- Forms the threaded half of a pipe union on a mixing valve's inlet, and houses a check valve.
- Datum: its outer face, measured toward the valve.
- Valve body: a plain 66.0 mm socket, 39 mm deep, in a flat brass face. The joint is permanent.
- Union nut: M76 × 2, with 17 mm of thread.
- Gasket: flat, 72 mm outside and 44 mm bore, on the outer face.
- Check cartridge: enters from the outer face. Its flange is 61.4 mm across and 2 mm thick, its barrel 55.7 mm, and its length 40 mm. An O-ring of 2 mm cord sits 7 mm in.
- Drinking water up to 80 C. At 15 bar, pressure pulls on the joint with 5.1 kN.
- 1,600 a year.

Everything here is round, so it is turned and threaded from hollow CW617N brass bar. That alloy contains lead; a lead-free one must replace it for drinking water.

Soft solder makes the permanent joint. The spigot is 65.9 mm across and 37 mm long, so the shear is 5,100 / (π × 65.9 × 37) = 0.67 MPa. The shoulder behind the thread stops on the body's face and sets the depth.

The M76 × 2 thread is 16 mm long. In the outer face, a recess 62 mm across and 2 mm deep takes the cartridge's flange flush. One gasket then seals the union and holds the cartridge in.

The bore is 56 mm, a close fit on the barrel, and starts with a chamfer that eases the O-ring in. The spigot's wall is 5 mm.

The part in CadQuery (millimetres):

```python
"""Union nipple."""

import cadquery as cq

SOLDER_PLAY = 0.1
UNION = 76
UNION_THREAD = 16
NIPPLE_BORE = 56
RECESS = (62, 2)
SPIGOT, SPIGOT_LENGTH = 66, 37  # as deep as a 2 1/2 in solder cup of ASME B16.18

# Holds an inlet's check. It is soldered into the body, which is too large to swing about its inlets for threads of its own
r, spigot, end = UNION / 2, (SPIGOT - SOLDER_PLAY) / 2, UNION_THREAD + SPIGOT_LENGTH
nipple = (
    cq.Workplane("XZ")
    .polyline([
        (RECESS[0] / 2, 0), (r - 1.5, 0), (r, 1.5), (r, UNION_THREAD), (spigot, UNION_THREAD), (spigot, end),
        (NIPPLE_BORE / 2, end), (NIPPLE_BORE / 2, RECESS[1] + 1.5), (NIPPLE_BORE / 2 + 0.8, RECESS[1]), (RECESS[0] / 2, RECESS[1]),
    ])
    .close()
    .revolve(360, (0, 0, 0), (0, 1, 0))
)

result = nipple
```
